This is the front cover of a walking robot's foot, one shape for left and right. Zero is the floor under the ankle.

The metal foot plate carries all the weight. Its rim is 9 mm above the floor and its raised middle 11 mm. Before its corners are rounded by 14 mm, half its width is 18 mm at the tip, 159 mm forward; 38 at 136; 49 at 96; and 47 at 56. Screws of 2.9 mm come up through it 130 mm forward, 20 mm each side of the middle, and stand 10 mm above it. A metal nose, 25 mm wide and 15.6 mm high, must show at the tip.

Behind sits the instep cover, whose half width is 15 mm at 113 forward, 34 at 87 and 41.5 at 60. The cap must not touch the plate's rim, or it would take load at each step. 800 a year; scuffs are certain.

A cover that is scuffed at every step should be tough and easy to replace. I mould it in PC-ABS, 2.5 mm thick, with flat facets and 6 mm blends.

It stands on two bosses that meet the plate at 11 mm, while its rim ends at 9.6. That leaves 0.6 mm above the plate's rim, so the sole's load never reaches the plastic. The bosses have drafted holes of 2.35 mm, 13 mm deep, into which the 2.9 mm screws cut their own thread. Fixed from below, the cap shows no screw heads.

A notch at the tip reaches 16 mm above the floor and clears the metal nose by 0.4 mm on top. The rear is cut out round the instep cover, so the cap reaches back along both sides of it. The shape is widest at the bottom and draws straight up off a two-part tool. It is the same left and right, so one tool serves both feet.

The part in build123d (millimetres):

```python
"""Toe cap."""

import math
from functools import cache
from build123d import *

COVER_WALL = 2.5
FAR = 450  # reaches through any piece
Z = Vector(0, 0, 1)
FRONT = Plane.XZ
SOLE_T = 5
FOOT_PLATE_T = 6
WELT = SOLE_T + 4.6
TOE_FACETS = ((18, -159, 5), (38, -136, 5), (49, -96, 5), (47, -54, 5), (45, -62, 31), (42, -98, 41), (17, -118, 44), (16, -149, 29), (17, -157, 17), (33, -130, 27))
TOE_OPENING = ((16, -115), (35, -88), (42, -64), (43, -40))
TOE_NOTCH = ((16, 0), (13, 16))
SHOE_SCREWS = {"toe": ((-20, -130), (20, -130)), "instep": ((-24, -66), (24, -66)), "heel": ((-16, 62), (16, 62))}


def whole(half):
    """A half outline and its mirror image."""
    return (*half, *((-u, v) for u, v in reversed(half)))


def rounds(plane, start, end, d, spots=((0, 0),), draft=0):
    """Round bosses or pins on the plane; with draft they widen from start to end."""
    way, length = plane.z_dir * math.copysign(1, end - start), abs(end - start)
    planes = [Plane(plane.from_local_coords((u, v, start)), plane.x_dir + plane.y_dir * 0.3, way) for u, v in spots]
    wide = d / 2 + length * math.tan(math.radians(draft))
    return [Solid.make_cone(d / 2, wide, length, p) if draft else Solid.make_cylinder(d / 2, length, p) for p in planes]


def grown(corners, by):
    """A polygon with its sides moved outward, anticlockwise."""
    points = [Vector(*c) for c in corners]
    if sum(a.cross(b).Z for a, b in zip(points, points[1:] + points[:1])) < 0:
        points.reverse()
    normals = [(b - a).normalized().cross(Z) for a, b in zip(points, points[1:] + points[:1])]
    return [p + (m + n) * (by / (1 + m.dot(n))) for p, m, n in zip(points, normals[-1:] + normals, normals)]


def profile(corners, radius=0, grow=0):
    with BuildSketch() as sketch:
        Polygon(*grown(corners, grow), align=None)
        if radius:
            fillet(sketch.vertices(), radius)
    return sketch.face()


def prism(plane, start, end, corners, radius=0, grow=0, flare=0):
    """A polygon with round corners, extruded between two levels of the plane; flare widens it toward the end."""
    first = plane.offset(start) * profile(corners, radius, grow)
    if flare:
        return Solid.make_loft([first.outer_wire(), (plane.offset(end) * profile(corners, radius, grow + flare)).outer_wire()], ruled=True)
    return Solid.extrude(first, plane.z_dir * (end - start))


def oblong(width, height, at=(0, 0)):
    return tuple((at[0] + u * width / 2, at[1] + v * height / 2) for u, v in ((-1, -1), (1, -1), (1, 1), (-1, 1)))


def slab(plane, start, end):
    return prism(plane, start, end, oblong(2 * FAR, 2 * FAR))


@cache
def faceted(facets, blend, inset=0, parting=(1, 0)):
    """A body of flat facets through corner points, mirrored in x, with blended edges. It is widest at the parting: (axis number, level)."""
    points = [list(p) for p in sorted({(s * x, y, z) for x, y, z in facets for s in (1, -1)})]
    axis, level = parting
    if min(p[axis] for p in points) == level:
        points += [[2 * level - v if i == axis else v for i, v in enumerate(p)] for p in points if p[axis] > level]
    for i in range(3):
        low, high = min(p[i] for p in points), max(p[i] for p in points)
        mid = level if i == axis else (low + high) / 2
        for p in points:
            p[i] -= blend * (p[i] - mid) / (high - mid if p[i] > mid else mid - low)
    with BuildPart() as core:
        ConvexPolyhedron(points, align=Align.NONE)
    return core.solid().offset_3d([], blend - inset, kind=Kind.ARC)


FOOT_TOP = SOLE_T + FOOT_PLATE_T
ON_SOLE = (2, SOLE_T)
bodies = [TOE_FACETS]
blend = 6
opening = [prism(Plane.XY, 0, 60, whole(TOE_OPENING), 4, flare=1), prism(FRONT, 145, 170, whole(TOE_NOTCH))]
spots = SHOE_SCREWS["toe"]

with BuildPart() as room:
    add([faceted(facets, blend, COVER_WALL, ON_SOLE) for facets in bodies])
    add(rounds(Plane.XY, FOOT_TOP, 90, 5.8, spots, 0.5), mode=Mode.SUBTRACT)  # bosses for screws from below
with BuildPart() as cover:
    add([faceted(facets, blend, 0, ON_SOLE) for facets in bodies])
    add(room.part, mode=Mode.SUBTRACT)
    add([slab(Plane.XY, WELT, -FAR), *opening], mode=Mode.SUBTRACT)
    add(rounds(Plane.XY, FOOT_TOP, FOOT_TOP + 13, 2.35, spots, -0.5), mode=Mode.SUBTRACT)

result = cover.part
```
